The aluminium fingers of a robot gripper need a soft, grippy face, so that they hold bag cloth, straps and handrails without marking them.
- The finger's inner face is flat. Measured from its root, it is 38 mm wide up to 80 mm, then narrows evenly to 12.7 mm at the tip, at 104 mm. Its edges are bevelled away.
- When the gripper closes, the two metal faces are to stop 2 mm apart, with one pad on each.
- Pinch force: about 42 N at the fingertip.
- Cabin air, dry, indoor temperature.
- Pads wear and will be replaced.
- Each robot has four; 24 a year plus spares.

Two pads share the 2 mm gap, so each is 1 mm thick. That is a common sheet size, and a flat pad can be laser-cut from it with no mould, which suits 24 a year and quick changes of outline. EPDM grips cloth and metal and is soft enough not to mark them.

The outline follows the finger's face but stays inside it. It is 37 mm wide, 0.5 mm short of each bevel, so a pad bonded slightly off its place still lies on flat metal. From 80 mm it tapers with the finger to 12.7 mm at 103.5 mm, just short of the tip, so thin straps can be pinched right at the end. Along this taper the margin to the bevels shrinks to about 0.25 mm near the tip, so the pad is lined up there first when it is bonded. It starts 2 mm from the root. The corners at root and tip have 2 mm radii, because a sharp corner is where a bonded pad lifts first.

The model, in CadQuery:

```python
"""Finger pad."""

import cadquery as cq

PALM_Y = 22
PAD_T = 1
DIGIT_L = 104
DIGIT_BEND = 81
DIGIT_TIP_Y = 7
DIGIT_TIP_X = 5.5
DIGIT_BEVEL = 3


def finger_half_width(x, z):
    """The finger tapers from a bend that runs across it at 45 degrees."""
    run = DIGIT_L + DIGIT_TIP_X - DIGIT_BEND
    return PALM_Y - (PALM_Y - DIGIT_TIP_Y) * max(x + z - DIGIT_BEND, 0) / run


half = [
    (PALM_Y - DIGIT_BEVEL - 0.5, 2),
    (PALM_Y - DIGIT_BEVEL - 0.5, DIGIT_BEND - 1),
    (finger_half_width(PAD_T, DIGIT_L) - DIGIT_BEVEL, DIGIT_L - 0.5),
]

pad = (
    cq.Workplane("XY")
    .polyline(half + [(-y, z) for y, z in reversed(half)])
    .close()
    .extrude(PAD_T)
    .edges("|Z")
    .edges("<Y or >Y")
    .fillet(2)
)

result = pad
```
